Each end of a linear guide carriage needs a cap that turns its balls round and distributes grease; 200,000 a year. Origin: the body's end face (x), rail middle (y), carriage underside (z); mm.

- 4 mm balls pass between rail tracks at y ±9.5 and return bores at y ±17, at z 5 and 11, both ways, at 1.25 m/s.
- Inner guides: half-round, radius 2.2, 10.6 long, flat on the body at y ±13.25, centred on z 8. A half-round groove, 1.2 wide, runs the length of each flat and takes grease from the cap to both turns.
- Rail: 20 wide, waist 13.2, top at z 11.5.
- Body: holes 2.05 × 3.7 deep at (±19.7, 8); threads M2 at (±18.2, 15.8), M2.5 at (±11.2, 19.2).
- Retainers: tab 10 × 1.2, top at z 13.9, entering 1.75; 0.5 strip tails, upper face at z 1.4, out to y ±13.2, entering 8.25, their inner edges bent up at 45° from y ±9.8 to z 2.03.
- Side seals: rubber blades under the tails, y ±8.15 to ±12, z 0 to 0.9, running through to the end seal; the rail's foot bends their tips up by 0.35.
- End seal: seats at x 8.5, locating holes 2.1 at (±15.5, 8).
- M6 nipple at z 18.7; optional feed from top or side.
- Stay below z 24 and within y ±22.

A ball presses on its turn with only about 0.1 N, so moulded acetal is strong enough, and it slides well. The mould opens along the rail.

- **Turns:** four half circles of radius 3.75 in a 4.4 channel, open towards the body so that they need no slides. Scoops fill the rail's tracks with 0.2 of clearance and lift the balls out.
- **Location:** 1.9 pegs line the turns up with the return bores. Pips 0.45 high centre the seal.
- **Grease:** the M6 port, 6.5 deep, leads through a 1.6 hole to grooves 1.6 wide and 1 deep that the body's face closes. Top and side ports are blind until pierced; the top one leaves 1.3 of wall over the M6 port.
- **Guides:** their pockets match them end to end, so grease can't slip past.
- **Screws:** the M2 heads sink below the face, so the seal covers them.
- **Walls:** cored pockets keep them even.

The model, in CadQuery:

```python
"""End cap. Top and side ports are blind until the fitter pierces one: the top one through its middle into the end port, a side one into its well."""

from math import atan2, degrees, hypot, radians, sqrt, tan
import cadquery as cq

RAIL_FOOT, RAIL_Y, WAIST_Y, HEAD_Z = -6, 10, 6.6, 8
RAIL_BASE = [(RAIL_Y, RAIL_FOOT), (RAIL_Y, -1.5), (WAIST_Y, 1.9)]
RAIL_HEAD = [(RAIL_Y, 7.7), (RAIL_Y, 8.3), (6.8, 11.5)]
RAIL = RAIL_BASE + [(WAIST_Y, 5.4), (7.7, 5.4)] + RAIL_HEAD  # relieved under its head for the lower retainers
RAIL_GAP, PLAY = 0.2, 0.1  # of the carriage to the rail, and to each side in a seat
DRAFT, EASE, POCKET_R, FLOOR_R = 0.6, 0.05, 0.7, 0.4  # of moulded walls, short walls and cored pockets
LEAD, LEAD_ANGLE = 0.3, 30  # lead-in of pegs, tabs and slots
BALL, ROW_Y, ROW_RISE, RETURN_Y = 4, 9.5, 3, 17
CHANNEL = BALL + 0.4
ROWS_Z = (HEAD_Z - ROW_RISE, HEAD_Z + ROW_RISE)
TURN_Y, TURN_R = (ROW_Y + RETURN_Y) / 2, (RETURN_Y - ROW_Y) / 2
ROOF_Z = 14
HEEL_Y = 11.7
SCREW_Y = 11.2
SCREW_Z = 19.2
SCREW_CLEAR = 2.9
BOLT_Y = 18.2
BOLT_Z = 15.8
BOLT_CLEAR = 2.4
BOLT_BORE = 4.2
BOLT_SEAT = 5.4
PEG_D = 1.9
PEG_Y = 19.7
PEG_LENGTH = 3
PIP_D = 2
PIP_Y = 15.5
PIP_HIGH = 0.45
CAP_LENGTH, CAP_WIDTH, CAP_HEIGHT, CAP_CORNER, SEAM = 8.5, 42.4, 23.3, 2.2, 0.2
PAD_WIDTH, PAD_FOOT, PAD_Z = 10, 12, 23.7
PORT_D, TOP_PORT_D, TOP_PORT_X = 6, 6, 4.6  # the end port is M6 x 1 (ISO 261), moulded, for a grease nipple
PORT_Z, TOP_PORT_DEPTH = 18.7, 0.7
PORT_DEPTH = 6.5
SIDE_PORT_D, SIDE_PORT_X, SIDE_PORT_Z, BOSS_Y = 3.2, 3.9, 20.5, 21.3
BOSS_D = 4.9  # a wall that fills round the side port
SIDE_PILOT, SIDE_PORT_FLOOR, WELL_Y, WELL_DEPTH = 2.6, 17.2, 15.5, 4.8  # an M3 nipple forms its own thread in the pilot
DUCT_WIDTH, DUCT_DEPTH, DUCT_Z = 1.6, 1, 16
CORINGS = [(7, 17.6, 2.8, 8.4, 6), (12.3, 15.6, 5.4, 2, 6), (18.7, 7.4, 2.2, 10.4, 3.4)]  # y, z, wide, high, deep
SCOOP_R, SCOOP_RISE = 4.1, ROW_RISE + 0.5  # the scoops are cut back to blunt, slanting noses
CAP_OUTLINE = [(CAP_WIDTH / 2 - CAP_CORNER, 0), (CAP_WIDTH / 2, CAP_CORNER),
               (CAP_WIDTH / 2, CAP_HEIGHT - CAP_CORNER), (CAP_WIDTH / 2 - CAP_CORNER, CAP_HEIGHT)]
GUIDE_R = 2.2
GUIDE_LENGTH = 10.6  # a push fit end to end in its pocket, so that no grease slips over it into the upper turn
KEEP_GAP = 0.1
TAB_WIDTH = 10
TAB_HIGH = 1.2
TAB_LENGTH = 2
FRAME_Z = ROOF_Z - KEEP_GAP
SHEET = 0.5
WEB_Y = 13.2
WEB_Z = 0.9
KNEE_Y = 9.8
BLADE_HEEL_Y = 12
NOSE_Y, NOSE_Z, GROOVE_Y, GROOVE_Z = 9.4, 0.95, 8.85, 2.1  # the caps' slots for the tails, clear of the bent blade
SEAT_Z = WEB_Z + SHEET
LEDGE_Z, LEDGE_SUM = WEB_Z - PLAY, KNEE_Y + WEB_Z - PLAY * sqrt(2)  # the outer ledge is flat, the inner one lies at y + z = LEDGE_SUM
TAIL_SLOT = [(BLADE_HEEL_Y, -1), (BLADE_HEEL_Y, LEDGE_Z), (WEB_Y + PLAY, LEDGE_Z), (WEB_Y + PLAY, SEAT_Z), (HEEL_Y - SEAT_Z, SEAT_Z),
             (HEEL_Y - GROOVE_Z, GROOVE_Z), (GROOVE_Y, GROOVE_Z), (GROOVE_Y, LEDGE_SUM - GROOVE_Y), (NOSE_Y, LEDGE_SUM - NOSE_Y),
             (NOSE_Y, NOSE_Z), RAIL_BASE[-1]]
DIAGONAL = sqrt(0.5)
CAP_FACE = cq.Plane.named("YZ", (CAP_LENGTH, 0, 0))
TOP_PORT = cq.Plane.named("XY", (TOP_PORT_X, 0, PAD_Z))


def mirrored(half):
    return half + [(-y, z) for y, z in reversed(half)]


def pair(y, z):
    return [(y, z), (-y, z)]


def rows(shift=0):
    """The four rows; shift moves each along its line of contact, away from the rail."""
    return [p for up in (-1, 1) for p in pair(ROW_Y + shift * DIAGONAL, HEAD_Z + up * (ROW_RISE + shift * DIAGONAL))]


PIPS = pair(PIP_Y, HEAD_Z)


def section(half, grown=0):
    """A symmetrical outline, grown by an offset that keeps its corners sharp."""
    wire = cq.Wire.makePolygon([(y, z, 0) for y, z in mirrored(half)], close=True)
    if grown:
        wire = wire.offset2D(grown, "intersection")[0]
    return cq.Sketch().face(wire)


def rail_section(gap):
    """The rail grown by gap, with its four ball tracks."""
    return section(RAIL, gap).push(rows(gap)).circle(BALL / 2, mode="s").reset().clean()


def cap_passage(grown):
    """The room for the rail, and under each foot a slot whose two ledges carry the tail of a lower retainer."""
    return section(TAIL_SLOT, grown).face(rail_section(RAIL_GAP + grown)).clean()


def cap_front_hollows():
    """What opens toward the seal: the rail's passage round the scoops, cored pockets, screw holes and the port."""
    narrow, wide = cap_passage(0), cap_passage(CAP_LENGTH * tan(radians(DRAFT)))
    hollows = (
        cq.Workplane("YZ")
        .placeSketch(narrow, wide.moved(cq.Location((0, 0, CAP_LENGTH))))
        .loft(ruled=True)
    )
    for y, z, across, high, deep in CORINGS:
        pocket = cq.Sketch().rect(across, high).vertices().fillet(POCKET_R).reset()
        hollows = hollows.union(
            cq.Workplane(CAP_FACE)
            .pushPoints(pair(y, z))
            .placeSketch(pocket)
            .extrude(-deep, taper=DRAFT)
            .faces("<X")
            .edges()
            .fillet(FLOOR_R)
        )
    for diameter, places, floor in [(SCREW_CLEAR, pair(SCREW_Y, SCREW_Z), 0), (BOLT_CLEAR, pair(BOLT_Y, BOLT_Z), 0),
                                    (BOLT_BORE, pair(BOLT_Y, BOLT_Z), BOLT_SEAT)]:
        hollows = hollows.union(
            cq.Workplane("YZ", origin=(floor, 0, 0))
            .pushPoints(places)
            .circle(diameter / 2)
            .extrude(CAP_LENGTH - floor, taper=-DRAFT)
        )
    return hollows.union(cq.Workplane(CAP_FACE).center(0, PORT_Z).circle(PORT_D / 2).extrude(-PORT_DEPTH))


def cap_back_hollows():
    """What opens toward the body: four turns and their scoops, the seats of guides and retainers, and the grease ducts."""
    r = CHANNEL / 2
    ducts = [((0, PORT_Z), (0, DUCT_Z))]
    for side in (1, -1):
        fork = (side * TURN_Y, DUCT_Z)
        ducts += [((0, DUCT_Z), fork), (fork, (side * TURN_Y, ROWS_Z[1])), (fork, (side * WELL_Y, SIDE_PORT_Z))]

    turns = (
        cq.Workplane("YZ")
        .center(0, HEAD_Z)
        .moveTo((GUIDE_R + PLAY) / 2, 0)
        .rect(GUIDE_R + PLAY, GUIDE_LENGTH)
        .revolve(180, (0, 0), (0, -1))
    )
    for z in ROWS_Z:
        turns = turns.union(
            cq.Workplane("YZ")
            .moveTo(TURN_R, z - r)
            .threePointArc((TURN_R + r, z), (TURN_R, z + r))
            .lineTo(TURN_R - r, z + r + EASE)
            .lineTo(TURN_R - r, z - r - EASE)
            .close()
            .revolve(180, (0, 0), (0, -1))
        )

    nose = sqrt(SCOOP_R**2 - SCOOP_RISE**2)
    hollows = (
        cq.Workplane("XZ", origin=(0, 0, HEAD_Z))
        .moveTo(0, -SCOOP_RISE)
        .lineTo(nose, -SCOOP_RISE)
        .threePointArc((SCOOP_R, 0), (nose, SCOOP_RISE))
        .lineTo(0, SCOOP_RISE)
        .close()
        .extrude(RAIL_Y, both=True)
    )
    for y in (TURN_Y, -TURN_Y):
        hollows = hollows.union(turns.translate((0, y, 0)))
    for (y0, z0), (y1, z1) in ducts:
        hollows = hollows.union(
            cq.Workplane("YZ")
            .center((y0 + y1) / 2, (z0 + z1) / 2)
            .slot2D(hypot(y1 - y0, z1 - z0) + DUCT_WIDTH, DUCT_WIDTH, degrees(atan2(z1 - z0, y1 - y0)))
            .extrude(DUCT_DEPTH)
        )
    port_duct = cq.Workplane("YZ").center(0, PORT_Z).circle(DUCT_WIDTH / 2).extrude(CAP_LENGTH - PORT_DEPTH)
    lead_ins = (
        cq.Workplane("YZ")
        .pushPoints(pair((NOSE_Y + WEB_Y + PLAY) / 2, (LEDGE_Z + SEAT_Z) / 2))
        .rect(WEB_Y + PLAY - NOSE_Y + 2 * LEAD, SEAT_Z - LEDGE_Z + 2 * LEAD)
        .extrude(2 * LEAD, taper=LEAD_ANGLE)
    )
    tab_slot = (
        cq.Workplane("YZ")
        .center(0, FRAME_Z - TAB_HIGH / 2)
        .rect(TAB_WIDTH + 2 * PLAY, TAB_HIGH + 2 * PLAY)
        .extrude(TAB_LENGTH)
    )
    return hollows.union(port_duct).union(lead_ins).union(tab_slot)


def cap_outside():
    """Parted through the bosses of its side ports, with draft both ways."""
    outline = CAP_OUTLINE + [(PAD_FOOT / 2, CAP_HEIGHT), (PAD_WIDTH / 2, PAD_Z)]
    sections = [
        section(outline, -abs(x - SIDE_PORT_X) * tan(radians(DRAFT))).moved(cq.Location((0, 0, x)))
        for x in (0, SIDE_PORT_X, CAP_LENGTH)
    ]
    cap = (
        cq.Workplane("YZ")
        .placeSketch(*sections)
        .loft(ruled=True)
        .faces("<X or >X")
        .edges()
        .chamfer(SEAM)
    )
    for side in (1, -1):
        cap = cap.union(
            cq.Workplane("XZ", origin=(SIDE_PORT_X, side * BOSS_Y, SIDE_PORT_Z))
            .circle(BOSS_D / 2)
            .extrude(side * (BOSS_Y - SIDE_PORT_FLOOR))
        )
    pegs = (
        cq.Workplane("YZ")
        .pushPoints(pair(PEG_Y, HEAD_Z))
        .circle(PEG_D / 2)
        .extrude(-PEG_LENGTH)
        .faces("<X")
        .edges()
        .chamfer(LEAD)
    )
    pips = (
        cq.Workplane(CAP_FACE)
        .pushPoints(PIPS)
        .circle(PIP_D / 2)
        .extrude(PIP_HIGH)
        .faces(">X")
        .edges()
        .chamfer(PLAY)
    )
    return cap.union(pegs).union(pips)


def side_port(side):
    mouth, pilot, deep = SIDE_PORT_D / 2, SIDE_PILOT / 2, BOSS_Y - SIDE_PORT_FLOOR
    points = [(0, 0), (0, -deep), (pilot, -deep), (pilot, -2 * LEAD), (mouth, 0)]
    return (
        cq.Workplane("XY", origin=(SIDE_PORT_X, side * BOSS_Y, SIDE_PORT_Z))
        .polyline([(x, side * y) for x, y in points])
        .close()
        .revolve(360, (0, 0), (0, 1))
    )


cap = cap_outside().cut(cap_front_hollows()).cut(cap_back_hollows())
cap = cap.cut(cq.Workplane(TOP_PORT).circle(TOP_PORT_D / 2).extrude(-TOP_PORT_DEPTH))
for side in (1, -1):
    cap = cap.cut(side_port(side))

# the wells go on down from the floor of the ducts
wells = (
    cq.Workplane("YZ", origin=(DUCT_DEPTH, 0, 0))
    .pushPoints(pair(WELL_Y, SIDE_PORT_Z))
    .circle(DUCT_WIDTH / 2)
    .extrude(WELL_DEPTH - DUCT_DEPTH)
)

result = cap.cut(wells, clean=False)
```
